- Two of these, left and right, form the frame of a robot's tilting head. 6,000 a year.
- Datum: the tilt axis and the head's middle plane; x to the rear, y outward, z up.
- Shaft hub: flange at y = 72, four M3 threads on a 23 mm circle round an 8 mm shaft.
- Face unit, with the screen: M3 studs at y = 86, z = ±26, against a plane at x = -121.5.
- Rear cover: M3 screws along x at y = 56, z = ±26, seated at x = 92.
- Ear cover: M3 screws along y at x = 0, z = ±29.
- Top bridge: M3 screws at x = -40 and -20, z = 30.
- Cables: each ear's wires cross the cheek at x = -62, z = 14, and are tied to it at x = -80, z = 30.5. The neck's cable is tied to the left cheek at x = -62, z = -30.5.
- Travel stop, right side only: a fixed sleeve, 10 mm across, stands 24 mm ahead of the axis. The head leans back 3° to 33°, and may hit it with 6 N m.
- The face unit's share is 22 N in a 3 g knock. Weight up here makes the robot easier to tip.

Left and right differ only in the stop, the bridge and the cables. If every screw hole and window is mirrored about the tilt axis, one piece turned over serves both sides. The bridge's holes are therefore there twice, and the left cheek's stop slot stays unused.

It is 1.5 mm DC01, laser cut, with the front flange bent outward to the face's studs and the rear one inward. Self-clinching nuts go into the rear flange and beside the hub, where screws come from outside.

The stop is a curved slot, 11 mm wide at 24 mm radius, which leaves 0.5 mm round the sleeve. A full hit is 6 / 0.024 = 250 N on its end.

Upright, the web is 76 mm high and very stiff. Two windows of 52 x 46 mm save about 53 g in each cheek, and leave strips of 15 mm above and below. The front one also lets the ear's wires through, and its strips take the cable ties. A sideways knock is the worst for the strips: 22 × 70 / 11.25 = 137 MPa at most, as the face unit ties both cheeks together.

CAD program (CadQuery, mm):

```python
"""Cheek. The head's right cheek; turned over, it is the left one."""

import math

import cadquery as cq


def polar(r, angle):
    """Point at a radius and an angle in degrees."""
    return r * math.cos(math.radians(angle)), r * math.sin(math.radians(angle))


LEAN_RANGE = (3, 33)
CLEAR_M3 = 3.4
BEZEL_X = -123
EAR_SCREW_R = 29
SHEET = 1.5
CHEEK_Y, CHEEK_BACK = 72, 92
BACK_SCREWS = [(y, z) for y in (-56, 56) for z in (-26, 26)]
CLINCH_M3 = 4.2
SHAFT_D = 8
TILT_STOP_R = 24
TILT_STOP_W = 11
HUB_SCREWS = [polar(11.5, a) for a in range(45, 360, 90)]
CHEEK_H, FACE_STUDS = 76, [(y, z) for y in (-86, 86) for z in (-26, 26)]
BRIDGE_SCREWS = [(-40, 30), (-20, 30)]


def holes(plane, depth, *groups):
    """Round holes from a plane, as (diameter, centres)."""
    for d, centres in groups:
        plane = plane.pushPoints(centres).circle(d / 2)
    return plane.extrude(depth)


front = BEZEL_X + SHEET
web = cq.Workplane("XZ", origin=(0, CHEEK_Y + SHEET, 0))
near = cq.selectors.NearestToPointSelector

# Strip bent square twice, with an inner radius of one thickness
cheek = (
    cq.Workplane("XY")
    .polyline([
        (front, 95),
        (front, CHEEK_Y),
        (CHEEK_BACK - SHEET, CHEEK_Y),
        (CHEEK_BACK - SHEET, 48),
        (CHEEK_BACK, 48),
        (CHEEK_BACK, CHEEK_Y + SHEET),
        (front + SHEET, CHEEK_Y + SHEET),
        (front + SHEET, 95),
    ])
    .close()
    .extrude(CHEEK_H / 2, both=True)
    .edges(near((front + SHEET, CHEEK_Y + SHEET, 0)) + near((CHEEK_BACK - SHEET, CHEEK_Y, 0)))
    .fillet(SHEET)
    .edges(near((front, CHEEK_Y, 0)) + near((CHEEK_BACK, CHEEK_Y + SHEET, 0)))
    .fillet(2 * SHEET)
)

cheek = cheek.cut(holes(
    web, SHEET,
    (SHAFT_D + 0.3, [(0, 0)]),
    (CLEAR_M3, HUB_SCREWS + [(x, side * z) for x, z in BRIDGE_SCREWS for side in (-1, 1)]),
    (CLINCH_M3, [(0, -EAR_SCREW_R), (0, EAR_SCREW_R)]),
))

# Arc slot of the tilt stop
start, middle, end = (180 + a for a in (LEAN_RANGE[0], sum(LEAN_RANGE) / 2, LEAN_RANGE[1]))
inner, outer = TILT_STOP_R - TILT_STOP_W / 2, TILT_STOP_R + TILT_STOP_W / 2
(sx, sy), (ex, ey) = polar(TILT_STOP_R, start), polar(TILT_STOP_R, end)
(sdx, sdy), (edx, edy) = polar(TILT_STOP_W / 2, start - 90), polar(TILT_STOP_W / 2, end + 90)
stop = (
    web.moveTo(*polar(outer, start))
    .threePointArc(polar(outer, middle), polar(outer, end))
    .threePointArc((ex + edx, ey + edy), polar(inner, end))
    .threePointArc(polar(inner, middle), polar(inner, start))
    .threePointArc((sx + sdx, sy + sdy), polar(outer, start))
    .close()
    .extrude(SHEET)
)
windows = web.pushPoints([(-78, 0), (52, 0)]).rect(52, 46).extrude(SHEET).edges("|Y").fillet(12)
cheek = cheek.cut(stop).cut(windows)

cheek = cheek.cut(holes(cq.Workplane("YZ", origin=(front, 0, 0)), SHEET, (CLEAR_M3 + 0.4, FACE_STUDS)))
cheek = cheek.cut(holes(cq.Workplane("YZ", origin=(CHEEK_BACK, 0, 0)), -SHEET, (CLINCH_M3, BACK_SCREWS)))

result = cheek
```
